Dirt enters a robot vacuum through this part, which leads 1.8 L/s of air from just above a hard floor up into a removable dust tray. With heights from the floor and the slot's centre as datum, it drops from above into a round-ended opening of 65.6 x 10.6 mm in a base plate lying between 4 and 6 mm, where a clamp presses down at height 7.2, 5.8 to 7 mm behind the centre. The tray's chimney slides down over it by hand, with a bore of 62.8 x 7.8 mm at height 16 that narrows to 62.4 x 7.4 at 36; sand up to 0.5 mm and 1 mm crumbs, which fall at up to 4.5 m/s, must be carried over the top, and 200,000 are made a year.

The air must rise clearly faster than 4.5 m/s. A duct of 60 x 5 mm has 295 mm², so 1.8 L/s moves at 6.1 m/s, and a little faster toward the top, where the duct narrows with its draft.

At the floor the slot opens to 63 x 8, to gather from a wider strip, and funnels in over 3 mm of height. The lip hangs 2 mm above the floor.

It is one ABS moulding. A flange 1.2 thick rests on the base plate and meets the clamp at 7.2. The duct's wall is about 1.3 mm, and its outside tapers with the chimney, so a gap of about 0.2 remains at every height. That slides by hand and leaks little.

The duct ends at 36, level with the chimney. Funnel and duct narrow the same way, so one core forms the whole passage.

CAD program (CadQuery, mm):

```python
"""Inlet mouth. Heights are from the floor; the slot's centre lies at x = 0, y = -11, and +y points to the rear."""

from math import atan, degrees
import cadquery as cq

WALL = 2
RIB = 1.2
DRAFT = 0.6
Z_BASE = 4
Z_FLOOR = Z_BASE + WALL
SLOT_Y, SLOT_L, SLOT_W, FUNNEL, MOUTH_FLANGE = -11, 63, 8, 1.5, 2.5
Z_MOUTH, Z_THROAT, Z_CHIMNEY, DUCT = 2, 5, 36, RIB - FUNNEL                # DUCT: the duct's outside, from the slot's outline


def pad(grow, z0, z1, draft=DRAFT):
    """The slot's outline, grown, true at z0 and drawn in by the draft toward z1."""
    return (
        cq.Workplane("XY", origin=(0, SLOT_Y, z0))
        .slot2D(SLOT_L + 2 * grow, SLOT_W + 2 * grow)
        .extrude(z1 - z0, taper=draft)
    )


def make_inlet_mouth():
    """The slot funnels into a duct of 60 x 5, in which 1.8 L/s rise at 6 m/s."""
    flange = Z_FLOOR + RIB
    return (
        pad(RIB + MOUTH_FLANGE, Z_FLOOR, flange, draft=0)
        .union(pad(RIB, Z_FLOOR, Z_MOUTH))
        .union(pad(DUCT + 0.1, flange, Z_CHIMNEY))
        .cut(pad(0, Z_MOUTH, Z_THROAT, degrees(atan(FUNNEL / (Z_THROAT - Z_MOUTH)))))
        .cut(pad(-FUNNEL, Z_THROAT, Z_CHIMNEY))
    )


result = make_inlet_mouth()
```
